The shell forms the front and sides of a robot's sensor tower, in rain, 100 a year, and carries under 1 kg of devices. From the foot of its front, x rearward and z up in mm, floor and lid share a plan 186 wide at x = 0 and 412 wide from x = 71 to 241, but the floor also has an ear outside each slant for an M8 screw at x = 45, y = ±186; the lid's underside is at z = 261 in front and rises 14 degrees, and a removable back takes M4 screws at x = 241, y = ±192, z = 130 and 285. The front shows a 99 x 25 camera and, at y = ±72, two 19 x 43 upright range finders, all at z = 180 and held by a plate on two 12 mm bosses, which are welded inside the front at y = 0, z = 152 and 208; M22 probes sit at z = 105 on the front and mid-slant; each side has a fan or loudspeaker at (184, 95) with M4 screws at (159, 70) and (209, 120), and a hood on 3.5 mm screws at (142, 25), (142, 170) and (222, 190).

The plan has only flat faces, so one strip of sheet can make all of them. I fold it from 2 mm 5052: seven walls and six bends, with no seam at the front where rain strikes. At 100 a year this needs no tool of its own. The top edge is cut to the 14° rise, so the lid lies on it for welding.

The rear ends turn in by 24 mm. These flanges stiffen the open side and hold M4 clinch nuts for the back, since 2 mm sheet is too thin to tap.

Camera and range finders get windows 0.5 mm larger all round, which a bead of sealant closes. Probe holes are 22.5 mm.

For air and sound I cut 19 holes of 6 mm within a 42 mm circle on each side instead of one large opening. The sheet stays stiff there and fingers stay out.

The model, in CadQuery:

```python
"""Tower shell."""

import math
import cadquery as cq

SKIN = 2
CLEAR = {2.5: 2.9, 3: 3.4, 3.5: 4, 4: 4.5, 5: 5.5, 6: 6.6, 8: 9}  # clearance holes
CLINCH = {4: (5.4, 7.9, 2), 6: (8.7, 11, 4)}  # shank, body, height
PANEL_HOLE = 22.5  # 22 mm panel devices, IEC 60947-5-1
RAKE = 14  # the tower's lid rises to the rear
RISE = math.tan(math.radians(RAKE))
SLANT = 1 / math.cos(math.radians(RAKE))
X, Z = cq.Vector(1, 0, 0), cq.Vector(0, 0, 1)
SIDES = (-1, 1)
TOWER_NOSE, TOWER_SHOULDER, TOWER_HALF, TOWER_DEPTH, TOWER_HEIGHT = 93, 71, 206, 241, 263
REAR_FLANGE, REAR_SCREW, TOWER_BACK_Z = 24, 14, (130, 285)
CAMERA_Z, CAMERA_WINDOW, FINDER_Y, FINDER_WINDOW, TOWER_PROBE_Z = 180, (100, 26), 72, (20, 44), 105
HOOD_SCREWS, VENT_AT, VENT_SCREW = [(142, 25), (142, 170), (222, 190)], (184, 95), 25


def ring_of(diameter, count, start=0):
    return [(diameter / 2 * math.cos(a), diameter / 2 * math.sin(a)) for a in (math.radians(start + 360 * i / count) for i in range(count))]


def wrap(gauge, path, top):
    """Upright walls on z = 0, folded along path (x, y); top gives their height at x. The inner radius is one gauge."""
    corners = [cq.Vector(x, y, 0) for x, y in path]
    ways = [(b - a).normalized() for a, b in zip(corners, corners[1:])]
    inward = [way.cross(Z) for way in ways]
    radius = 2 * gauge
    setbacks = [0, *[radius * math.tan(u.getAngle(v) / 2) for u, v in zip(ways, ways[1:])], 0]

    sheet, heights = cq.Workplane("XY"), []
    for i, way in enumerate(ways):
        a, b = corners[i], corners[i + 1]
        length = (b - a).Length
        slope = (top(b.x) - top(a.x)) / length
        start, end = setbacks[i], length - setbacks[i + 1]
        first, last = top(a.x) + slope * start, top(a.x) + slope * end
        heights.append((first, last))
        wall = (
            cq.Workplane(cq.Plane(a, way, inward[i]))
            .polyline([(start, 0), (end, 0), (end, last), (start, first)])
            .close()
            .extrude(gauge)
        )
        sheet = sheet.union(wall) if i else wall

    for i in range(1, len(ways)):
        n, m = inward[i - 1], inward[i]
        p = corners[i] - ways[i - 1] * setbacks[i]
        q = corners[i] + ways[i] * setbacks[i]
        centre, across = p + n * radius, (n + m).normalized()
        outer, inner = centre - across * radius, centre - across * (radius - gauge)
        p_in, q_in = p + n * gauge, q + m * gauge
        bend = (
            cq.Workplane("XY")
            .moveTo(p.x, p.y)
            .threePointArc((outer.x, outer.y), (q.x, q.y))
            .lineTo(q_in.x, q_in.y)
            .threePointArc((inner.x, inner.y), (p_in.x, p_in.y))
            .close()
            .extrude(min(heights[i - 1][1], heights[i][0]))
        )
        sheet = sheet.union(bend)
    return sheet


TOWER_PLAN = [(TOWER_DEPTH, -TOWER_HALF), (TOWER_SHOULDER, -TOWER_HALF), (0, -TOWER_NOSE), (0, TOWER_NOSE), (TOWER_SHOULDER, TOWER_HALF), (TOWER_DEPTH, TOWER_HALF)]
TOWER_FACETS = [cq.Vector(TOWER_NOSE - TOWER_HALF, side * TOWER_SHOULDER, 0) for side in SIDES]
TOWER_PROBES = [
    ((0, 0, TOWER_PROBE_Z), -X),
    *[((TOWER_SHOULDER / 2, side * (TOWER_NOSE + TOWER_HALF) / 2, TOWER_PROBE_Z), way) for side, way in zip(SIDES, TOWER_FACETS)],
]
TOWER_BACK_SCREWS = [(side * (TOWER_HALF - REAR_SCREW), z) for side in SIDES for z in TOWER_BACK_Z]
VENT_HOLES = [(0, 0), *ring_of(18, 6), *ring_of(36, 12)]


def lid_z(x, below=0):
    return TOWER_HEIGHT + x * RISE - below * SLANT


shell = wrap(
    SKIN,
    [(TOWER_DEPTH, REAR_FLANGE - TOWER_HALF), *TOWER_PLAN, (TOWER_DEPTH, TOWER_HALF - REAR_FLANGE)],
    lambda x: lid_z(min(x, TOWER_DEPTH - SKIN), SKIN),
)

front = cq.Workplane("YZ", origin=(0, 0, CAMERA_Z))
shell = shell.cut(front.slot2D(*CAMERA_WINDOW).extrude(SKIN))
shell = shell.cut(
    front.pushPoints([(side * FINDER_Y, 0) for side in SIDES])
    .rect(*FINDER_WINDOW)
    .extrude(SKIN)
    .edges("|X")
    .fillet(1)
)

for point, way in TOWER_PROBES:
    shell = shell.cut(cq.Workplane(cq.Plane(point, way.cross(Z), way)).circle(PANEL_HOLE / 2).extrude(-SKIN))

shell = shell.cut(
    cq.Workplane("YZ", origin=(TOWER_DEPTH, 0, 0))
    .pushPoints(TOWER_BACK_SCREWS)
    .circle(CLINCH[4][0] / 2)
    .extrude(-SKIN)
)

# the holes of both side walls
vent = cq.Workplane("XZ", origin=(VENT_AT[0], 0, VENT_AT[1]))
shell = (
    shell.cut(cq.Workplane("XZ").pushPoints(HOOD_SCREWS).circle(CLEAR[3.5] / 2).extrude(TOWER_HALF, both=True))
    .cut(vent.pushPoints(VENT_HOLES).circle(6 / 2).extrude(TOWER_HALF, both=True))
    .cut(vent.pushPoints([(k * VENT_SCREW, k * VENT_SCREW) for k in SIDES]).circle(CLEAR[4] / 2).extrude(TOWER_HALF, both=True))
)

result = shell
```
